The drone's video transmitter hangs at its lowest point, so whatever holds it is also the landing gear.

The transmitter is 33.5 x 33.5 x 13 mm with 4 mm corner radii and weighs 14.6 g. It sits centred and turned 45°, with M2 threads in its underside on a 25.5 mm square, which puts them 18 mm out along x and y. Its case reaches 90 °C and needs the rotors' draught. A USB-C socket in its front left side must stay reachable, and leads plug into its top.

Above are four bosses of the guard, 4.4 mm across, with faces 14.2 mm over the floor at (±28, 0) and (0, ±27.8), x forward from the rotors' middle. They take M2-size screws from below. Guard rings 22.7 mm in radius stand round the rotor axes at (±27.3, ±32.6); keep clear of them.

A hard landing brings 60 N, perhaps all through one boss. Make 4,000 a year.

Heat and landings decide the material: PA6 with 30% glass, injection moulded, stays stiff against a 90 °C case.

It is a shallow tray with 1.2 mm walls and 0.25 mm of play round the transmitter. The floor is cut out in the middle, and the walls are cut down to 8 mm above the ground between the corners, so the draught reaches the case. Slots beside the feet open the lower wall too. The front left wall has a 13.4 mm gap for the USB-C plug.

Four round feet, 2.7 mm high, stand under the transmitter's screws. Their 4.6 mm bores hide the heads, which stay 1.4 mm off the ground.

Ears 2 mm thick and 6.4 mm wide reach out to the bosses, about 4.4 mm beyond the corners. If one takes the whole landing, it sees 60 x 4.4 / (6.4 x 2² / 6) = 62 MPa, which this material bears. The thin wall behind the ear needs a landing test. Small fins line the underside of the floor.

CAD program (CadQuery, mm):

```python
"""Transmitter frame."""

import math
import cadquery as cq

SIDES = (-1, 1)
DRAFT, SHUT_OFF = 1, 4  # degrees on moulded walls, and where the steel of a mould meets steel
STACK_PITCH = 25.5  # the standard 25.5 x 25.5 M2 pattern of boards and transmitters
STACK_R = STACK_PITCH / math.sqrt(2)
TOWER_Y, TAIL_X = 27.8, -28
M2_CLEAR = 2.2
BOSS_Z = 14.2
VTX = 33.5
VTX_R = 4
VTX_Z = 3.9
FRAME_WALL, FRAME_GAP, FRAME_FLOOR, FRAME_WINDOW, FRAME_RIM_Z, FRAME_CUT = 1.2, 0.25, 1.2, 21, 8, 17
FRAME_CROSS, FRAME_PORT = (28, 14), 13.4  # the arms of the floor's window, and the gap in the front left wall that a USB-C plug passes
FOOT_ROUND, FOOT_BORE = 2.2, 4.6
EAR_T, EAR_W = 2, 6.4
FINS, FIN_PITCH, FIN_T, FIN_H = 6, 2.2, 1, 1
VENT_W, VENT_AT, VENT_Z = 1.4, (8.6, 11), 6
DIAMOND = [(STACK_R, 0), (0, -STACK_R), (-STACK_R, 0), (0, STACK_R)]
TOWER_XY = [(0, side * TOWER_Y) for side in SIDES]
EAR_XY = [*TOWER_XY, (-TAIL_X, 0), (TAIL_X, 0)]


def widening(diameter, length):
    """A diameter after that length of draft."""
    return diameter + 2 * length * math.tan(math.radians(DRAFT))


FRAME_R = VTX_R + FRAME_GAP + FRAME_WALL
FRAME_SIDE = VTX + 2 * (FRAME_GAP + FRAME_WALL)
FRAME_Z, EAR_Z = VTX_Z - FRAME_FLOOR, BOSS_Z - EAR_T


def turned(z):
    """A level workplane with its axes square to the frame's walls."""
    return cq.Workplane(cq.Plane((0, 0, z), (1, 1, 0), (0, 0, 1)))


def rounded(z, length, width, radius):
    """A rounded rectangle, square to the walls."""
    return turned(z).placeSketch(cq.Sketch().rect(length, width).vertices().fillet(radius))


def along_walls(z, distance, offsets, length, width):
    """Rectangles in a row along each of the four walls, with their length across the wall."""
    return (
        turned(z)
        .pushPoints([(side * distance, at) for side in SIDES for at in offsets])
        .rect(length, width)
        .pushPoints([(at, side * distance) for side in SIDES for at in offsets])
        .rect(width, length)
    )


def wall_gap(normal, width, z, flare):
    """The outline of a gap in a wall, wider at the top."""
    across = (-normal[1], normal[0], 0)
    return (
        cq.Workplane(cq.Plane((0, 0, 0), across, normal))
        .polyline([(-width / 2, z), (width / 2, z), (width / 2 + flare, BOSS_Z), (-width / 2 - flare, BOSS_Z)])
        .close()
    )


def at_feet(shape):
    return cq.Workplane("XY").pushPoints(DIAMOND).eachpoint(lambda loc: shape.moved(loc), True)


frame = rounded(FRAME_Z, FRAME_SIDE, FRAME_SIDE, FRAME_R).extrude(BOSS_Z - FRAME_Z, taper=-DRAFT)
for span, angle in ((-2 * TAIL_X, 0), (2 * TOWER_Y, 90)):
    frame = frame.union(cq.Workplane("XY", origin=(0, 0, EAR_Z)).slot2D(span + EAR_W, EAR_W, angle).extrude(EAR_T))

# The drafted room that takes the transmitter.
room_side = VTX + 2 * FRAME_GAP
frame = frame.cut(rounded(VTX_Z, room_side, room_side, VTX_R + FRAME_GAP).extrude(BOSS_Z - VTX_Z, taper=-DRAFT))

# The walls are cut down between the corners, so that the rotors' wash reaches the transmitter.
for normal in ((1, 1, 0), (1, -1, 0)):
    frame = frame.cut(wall_gap(normal, FRAME_CUT, FRAME_RIM_Z, 2).extrude(FRAME_SIDE, both=True))
frame = frame.cut(wall_gap((1, 1, 0), FRAME_PORT, VTX_Z, 1).extrude(FRAME_SIDE))

foot = cq.Workplane(obj=cq.Solid.makeCone(FRAME_R - 0.7, FRAME_R - 0.2, FRAME_Z)).faces("<Z").edges().fillet(FOOT_ROUND)
frame = frame.union(at_feet(foot.val()))

fin_at = [(i - (FINS - 1) / 2) * FIN_PITCH for i in range(FINS)]
frame = frame.union(
    along_walls(FRAME_Z, (FRAME_SIDE + FRAME_CROSS[0]) / 4, fin_at, (FRAME_SIDE - FRAME_CROSS[0]) / 2 - 0.4, FIN_T)
    .extrude(-FIN_H, taper=3 * DRAFT)
)

for length, width, radius in ((FRAME_WINDOW, FRAME_WINDOW, 5), (*FRAME_CROSS, 1.5), (*FRAME_CROSS[::-1], 1.5)):
    frame = frame.cut(rounded(FRAME_Z, length, width, radius).extrude(FRAME_FLOOR))

# Slots beside the feet, through the lower edge of the wall.
vent_at = [side * at for at in VENT_AT for side in SIDES]
vent_size = (2 * FRAME_WALL + 1, VENT_W + 0.3)
vent_top = [widening(size, -FRAME_Z) for size in vent_size]
frame = frame.cut(along_walls(0, FRAME_SIDE / 2, vent_at, *vent_size).extrude(FRAME_Z, taper=DRAFT))
frame = frame.cut(along_walls(FRAME_Z, FRAME_SIDE / 2, vent_at, *vent_top).extrude(VENT_Z - FRAME_Z, taper=SHUT_OFF))

frame = frame.cut(at_feet(cq.Solid.makeCone(widening(FOOT_BORE, FRAME_Z) / 2, FOOT_BORE / 2, FRAME_Z)))
frame = frame.cut(cq.Workplane("XY").pushPoints([*DIAMOND, *EAR_XY]).circle(M2_CLEAR / 2).extrude(BOSS_Z))

result = frame
```
